From head to front foot, this pole forms the left side of a deck chair's back frame. Distances are from the foot. Crossbar tenons enter its inner side at 65, 115 and 1,332 mm (19.9 mm across) and at 1,297 mm (25.9); a 19.9 mm hinge shank enters its rear face at 920 mm. All reach 12 mm past its axis and are glued, and 3.9 × 34 mm pins cross the four tenons from the rear. At 450 mm it turns on a 10 mm steel tube, with a bolt head of 19 × 3.3 mm to be sunk into the outer side. The seat frame's rail passes 23.2 mm from its axis. The foot can take 540 N straight up while the pole leans 27° from the ground. The chair must be light and stand rain; 2,000 left-hand rails are needed yearly.

The foot's load decides the section. Its part square to the rail is 540 × cos 27° = 481 N, about 447 mm from the pivot, so 215 N·m. A bamboo pole of 40 mm with a 22 mm bore carries that at about 39 MPa where the pivot hole crosses it. At 36 mm it would be about 56, more than half of the 105 at which weak cane breaks. A solid pole would be heavier than needed.

The length is 1,360 mm, which leaves 28 mm beyond the last crossbar's axis. The sockets are blind and leave 8 mm of wall, so no tenon shows outside. The pivot hole is 10.5 mm, and a 20 × 3.5 mm seat sinks the bolt head.

Both ends are bored 25 mm for plugs against rain. The foot's edge is rounded to 3 mm and the head's to 6. All holes are drilled from the foot end, so that left and right rails match.

The model, in OpenSCAD:

```openscad
// Left back rail.

$fn = 96;
EPS = 0.01;

BORE = 22;  // rails and arms are hollow
NODE_RISE = 1.2;  // height
NODE_CREST = 3;  // half the crest
NODE_FLANK = 15;  // half the swelling
SCAR_R = 3;  // the ring on each node
SCAR_DEPTH = 0.6;
END_NODE = 10;  // from an end that is cut near a node
KNOB_R = 6;
EDGE_R = 3;
PLUG_SEAT_D = 25;
PLUG_SEAT_DEPTH = 14.4;  // a plug is flush when its chamfer lands on the cone of its drilled seat
DRILL_POINT = 118;
SOCKET_D = 20;
SOCKET_FLOOR = 12;  // the floor lies past the pole's axis, in the far wall
HEAD_SOCKET_D = 26;
PIN_HOLE = 4;
PIN_LENGTH = 34;
PIVOT_HOLE = 10.5;
HEAD_SEAT_D = 20;
HEAD_SEAT_DEPTH = 3.5;
BACK_D = 40;
BACK_LENGTH = 1360;
BACK_PIVOT = 450;
BACK_LUG = 920;
LOW_BAR_AT = 65;
FOOT_BAR_AT = 115;
HEAD_SLING_BAR_AT = 1297;
HEAD_BAR_AT = 1332;
BACK_BARS = [LOW_BAR_AT, FOOT_BAR_AT, HEAD_SLING_BAR_AT, HEAD_BAR_AT];
BACK_NODES = [235, 605, 985, BACK_LENGTH - END_NODE];

length = BACK_LENGTH;
d = BACK_D;
nodes = BACK_NODES;
socket_depth = d / 2 + SOCKET_FLOOR;

// The corners of a cane's outline at its nodes.
function swellings(d, nodes) =
    let (r = d / 2, crest = d / 2 + NODE_RISE)
    [for (x = nodes)
        each [[x - NODE_FLANK, r], [x - NODE_CREST, crest], [x + NODE_CREST, crest], [x + NODE_FLANK, r]]];

// The centres of the arcs that ring the nodes.
function scars(d, nodes) = [for (x = nodes) [x, d / 2 + NODE_RISE + SCAR_R - SCAR_DEPTH]];

// A quarter circle, clockwise from the angle start.
function quarter(centre, r, start, steps = 24) =
    [for (i = [0:steps])
        let (a = start - 90 * i / steps)
        centre + r * [cos(a), sin(a)]];

// A pole's outline from end to end, with rounded ends. An end at a node keeps the node's thickness.
function pole_skin(length, d, nodes) =
    let (s = swellings(d, nodes))
    concat(
        quarter([EDGE_R, d / 2 - EDGE_R], EDGE_R, 180),
        [for (i = [0:len(s) - 3]) s[i]],
        quarter([length - KNOB_R, d / 2 + NODE_RISE - KNOB_R], KNOB_R, 90)
    );

// Revolves a profile, drawn as length and radius, about the X axis.
module turn() {
    rotate([0, 90, 0])
        rotate_extrude()
            mirror([1, -1, 0])
                children();
}

module seat() {
    bit = PLUG_SEAT_D / 2;
    polygon([
        [-EPS, 0],
        [-EPS, bit],
        [PLUG_SEAT_DEPTH, bit],
        [PLUG_SEAT_DEPTH + bit / tan(DRILL_POINT / 2), 0]
    ]);
}

module cane() {
    turn()
        difference() {
            polygon(concat([[0, 0]], pole_skin(length, d, nodes), [[length, 0]]));

            // rings
            for (p = scars(d, nodes))
                translate(p)
                    circle(r = SCAR_R);

            // bore
            translate([-EPS, -EPS])
                square([length + 2 * EPS, BORE / 2 + EPS]);

            seat();
            translate([length, 0])
                mirror([1, 0, 0])
                    seat();
        }
}

module bar_socket(x, socket_d) {
    translate([x, -d / 2, 0])
        rotate([90, 0, 0])
            cylinder(h = 2 * socket_depth, d = socket_d, center = true);
}

difference() {
    cane();

    // bars
    for (x = [LOW_BAR_AT, FOOT_BAR_AT, HEAD_BAR_AT])
        bar_socket(x, SOCKET_D);
    bar_socket(HEAD_SLING_BAR_AT, HEAD_SOCKET_D);

    // lug
    translate([BACK_LUG, 0, -d / 2])
        cylinder(h = 2 * socket_depth, d = SOCKET_D, center = true);

    // pins
    for (x = BACK_BARS)
        translate([x, 0, -d / 2])
            cylinder(h = 2 * PIN_LENGTH, d = PIN_HOLE, center = true);

    // head seat
    translate([BACK_PIVOT, d / 2, 0])
        rotate([90, 0, 0])
            cylinder(h = 2 * HEAD_SEAT_DEPTH, d = HEAD_SEAT_D, center = true);

    // pivot
    translate([BACK_PIVOT, 0, 0])
        rotate([90, 0, 0])
            cylinder(h = 2 * d, d = PIVOT_HOLE, center = true);
}
```
